- Turns a screw's rotation into the pull that closes one finger of a prosthetic hand.
- Screw: M4 × 0.7, stainless, greased. All positions are from its axis.
- Guide: an aluminium channel with flat walls 3.3 mm behind and 8.2 mm ahead, 21.9 mm long, with end corners of 1.05 mm radius. Its sides are open, and nothing may stand out beyond 12 mm of width.
- Pull link: 1.5 mm thick, eye of 2.3 mm radius, on a pin 2 mm across and 8 mm long. The pin is 6.3 mm ahead, and starts 3.5 mm below the channel's upper end. The link's hole is a slot 14.2 mm long: when a knock folds the finger, the link slides down over the pin and out past this part's lower end.
- Stroke: 11.8 mm without touching the ends.
- Open stop: to find its place, the part is run on at low power against the channel's upper end.
- Load: 110 N in a hard grip, 880 N once in an overload.
- 600 a year.

The link pulls 6.3 mm off the screw, so this part has to be a slider as well as a nut. At 110 N the offset makes 0.69 N m of tilt, which the channel's walls must take. Length helps both jobs. The channel less the stroke leaves 10.1 mm, and I use 9.5.

That gives 13 turns of thread and about 2 MPa on them in a hard grip. Phosphor bronze runs well on both the stainless screw and the aluminium walls.

The body is 11.4 mm deep, with 0.05 mm of play at each wall, and 8 mm wide to match the pin. A 2.2 mm slot takes the link's eye and stops 1 mm short of the thread. It runs the full length, so that the link can slide down in a knock. Chamfers of 1.1 mm keep the edges out of the channel's rounded corners, at both ends of the stroke and at the open stop. With 0.65 mm the edges wedge in the corners about 0.08 mm before the end face lands on that stop. Behind the screw the chamfers leave 0.15 mm of end face outside the thread, so the thread's mouth is countersunk no wider than 4 mm.

It is milled from bar. Both sliding faces are cut in one set-up and then locate the part for tapping, so the thread runs parallel to them.

The part in CadQuery (millimetres):

```python
"""Drive nut. Slides between the channel's walls, behind at SPINE_Y and ahead at RAIL_Y, which keep it from turning and take the tilt of the offset link.
The screw's axis is z, and y points ahead. z = 0 is the finger's knuckle joint, 13.5 above the channel's upper end."""

import cadquery as cq

DOWEL = 2
LINK_SLOT = 2.2
SPINE_Y = -3.3
RAIL_Y = 8.2
NUT_W, NUT_L, NUT_TOP, NUT_PIN, NUT_SLOT_Y, NUT_PLAY, NUT_CHAMFER = 8, 9.5, -13.8, (6.3, -17), 3, 0.05, 1.1
SCREW_D = 4
FAR = 60  # past the outside of any piece of the hand

back, front, bottom = SPINE_Y + NUT_PLAY, RAIL_Y - NUT_PLAY, NUT_TOP - NUT_L

nut = (
    cq.Workplane("XY", origin=(0, back, bottom))
    .box(NUT_W, front - back, NUT_L, centered=(True, False, False))
    .edges("|X")
    .chamfer(NUT_CHAMFER)  # clears the channel's 1.05 corners, so that the end face lands at the open stop
)

link_slot = cq.Workplane("XY", origin=(0, NUT_SLOT_Y, 0)).box(LINK_SLOT, FAR, 2 * FAR, centered=(True, False, True))
screw_hole = cq.Workplane("XY", origin=(0, 0, bottom)).circle(SCREW_D / 2).extrude(NUT_L)
dowel_hole = cq.Workplane("YZ").center(*NUT_PIN).circle(DOWEL / 2).extrude(NUT_W / 2, both=True)

result = nut.cut(link_slot).cut(screw_hole).cut(dowel_hole)
```
